- Turned by hand, this part closes a plug's cable clamp and holds it closed.
- Yearly need: 200,000, in yellow.
- Datum: rear end of the plug's neck.
- Neck: outside thread 39 mm, pitch 2, over the last 8.5 mm; bore 31.6 at the end, narrowing slightly forwards. A shoulder stands 21.8 mm ahead of the datum.
- Clamp: six sprung jaws round the axis. Open, their heels lie at radius 13.4, 2 mm behind the datum. They must swing inwards by about 5.3 mm.
- Cable: 8 to 15 mm, through the centre.
- Effort: at most 4 N m and six turns; up to 450 N of axial thrust.
- Outdoor use with wet hands, -25 to +40 °C; glow wire 850 °C.

Five turns at the given pitch move the nut 10 mm. A funnel at 30° to the axis turns that into 10 × tan 30° = 5.8 mm of closing, enough for the 5.3 mm swing. A slimmer cone would press harder but need more turns.

The funnel narrows from radius 14.2 to 7.8, leaving a 15.6 mm cable entry. It stands on a sleeve of at most 31 mm outside diameter, which enters the neck as the nut advances. A 3.2 mm rear wall meets the neck's end and stops the travel. The mouth then stands 1.5 mm short of the shoulder.

I injection mould it in flame-retardant PA6, with an unscrewing core for the thread. Twelve slanted ribs, up to 0.9 mm high, give grip to wet fingers. They also keep the nut from turning with the core. Eight pockets from behind thin the thick root of the funnel.

The model, in FreeCAD:

```python
"""Gland nut.

z = 0 is the nut's mouth, and z points forwards. The rear end of the plug's neck
lies at z = -10.3 with the clamp open and at z = -20.3 with it closed.
"""

from math import cos, radians, sin, tan
import FreeCAD as App
import Part
from FreeCAD import Vector

GLAND_R = 19.5
GLAND_PITCH = 2
NUT_L = 23.5
NUT_MOUTH_R = 21
NUT_R = 22.1
NUT_CONE_L = 20
RIBS, RIB_H, RIB_L, RIB_TWIST, RIB_SPAN, RIB_PHASE = 12, 0.9, 18.5, 25, 27, 3
LEAD_INS, LEAD_IN_SPAN, LEAD_IN_ANGLE = 3, 55, 90
NUT_WALL, ENTRY_R, ENTRY_L, RAMP, FUNNEL_R, FUNNEL_MOUTH_R = 3.2, 7.8, 1.4, 30, 15.5, 14.2
POCKETS, POCKET_R, POCKET_W, POCKET_DEPTH = 8, 13.4, 3.4, 5.5

ORIGIN, AXIS = Vector(0, 0, 0), Vector(0, 0, 1)


def polar(r, angle, z):
    return Vector(r * cos(radians(angle)), r * sin(radians(angle)), z)


def outline(*corners):
    """A face through corners (r, z), or (r, z, radius) where one is rounded."""
    points = [Vector(c[0], 0, c[1]) for c in corners]
    bends = []
    for i, c in enumerate(corners):
        p = points[i]
        if len(c) == 3:
            radius = c[2]
            to_last = (points[i - 1] - p).normalize()
            to_next = (points[(i + 1) % len(points)] - p).normalize()
            half = to_last.getAngle(to_next) / 2
            start = p + to_last * (radius / tan(half))
            end = p + to_next * (radius / tan(half))
            middle = p + (to_last + to_next).normalize() * (radius / sin(half) - radius)
            bends.append((start, middle, end))
        else:
            bends.append((p,))
    edges = []
    for i, bend in enumerate(bends):
        edges.append(Part.LineSegment(bends[i - 1][-1], bend[0]).toShape())
        if len(bend) == 3:
            edges.append(Part.Arc(*bend).toShape())
    return Part.Face(Part.Wire(edges))


def around(shape, count, start=0):
    """Copies of shape, evenly spaced about the axis."""
    return [shape.rotated(ORIGIN, AXIS, start + i * 360 / count) for i in range(count)]


shoulder, throat = NUT_WALL - NUT_L, ENTRY_L - NUT_L
rim = throat + (FUNNEL_MOUTH_R - ENTRY_R) / tan(radians(RAMP))

# a saw tooth that winds forward and fades into the cone
sections = []
for t in (0, 0.25, 0.5, 0.75, 1):
    r = NUT_R - (NUT_R - NUT_MOUTH_R) * t * RIB_L / NUT_CONE_L
    crest, sunk, angle = r + RIB_H - (RIB_H + 0.05) * t, r - 0.2, RIB_TWIST * t
    z = RIB_L * t - NUT_CONE_L
    tip, tail = polar(crest, angle, z), polar(sunk, angle + RIB_SPAN, z)
    root = polar(r - 0.6, angle - 2, z)
    back = Part.Arc(tip, polar((crest + sunk) / 2, angle + RIB_SPAN / 2, z), tail)
    sections.append(Part.Wire([
        back.toShape(),
        Part.LineSegment(tail, root).toShape(),
        Part.LineSegment(root, tip).toShape()]))
rib = Part.makeLoft(sections, True, False, False, 8)

# The funnel inside closes the jaws, and enters the plug's neck as it goes
nut = outline(
    (GLAND_R, 0), (NUT_MOUTH_R, 0, 0.4), (NUT_R, -NUT_CONE_L), (NUT_R - 0.2, -NUT_L, 3),
    (ENTRY_R, -NUT_L, 1), (ENTRY_R, throat), (FUNNEL_MOUTH_R, rim), (FUNNEL_R - 0.15, rim, 0.4),
    (FUNNEL_R, shoulder, 0.5), (GLAND_R, shoulder, 1)).revolve(ORIGIN, AXIS, 360)

# Pockets between ribs core the funnel from behind
pocket = outline((POCKET_R - POCKET_W, -NUT_L), (POCKET_R, -NUT_L), (POCKET_R - 0.1, POCKET_DEPTH - NUT_L),
                 (POCKET_R - 1.1, POCKET_DEPTH - NUT_L), (POCKET_R - POCKET_W + 0.1, throat))
nut = nut.cut(around(pocket.revolve(ORIGIN, AXIS, 360 / POCKETS - 8), POCKETS))
nut = nut.fuse(around(rib, RIBS, RIB_PHASE)).removeSplitter()

# Lead-in steps in the mouth
step = outline((GLAND_R - 1, 0), (GLAND_R + 0.5, 0), (GLAND_R + 0.4, -GLAND_PITCH), (GLAND_R - 1, -GLAND_PITCH))
nut = nut.cut(around(step.revolve(ORIGIN, AXIS, LEAD_IN_SPAN), LEAD_INS, LEAD_IN_ANGLE))

result = nut.removeSplitter()
Part.show(result)
```
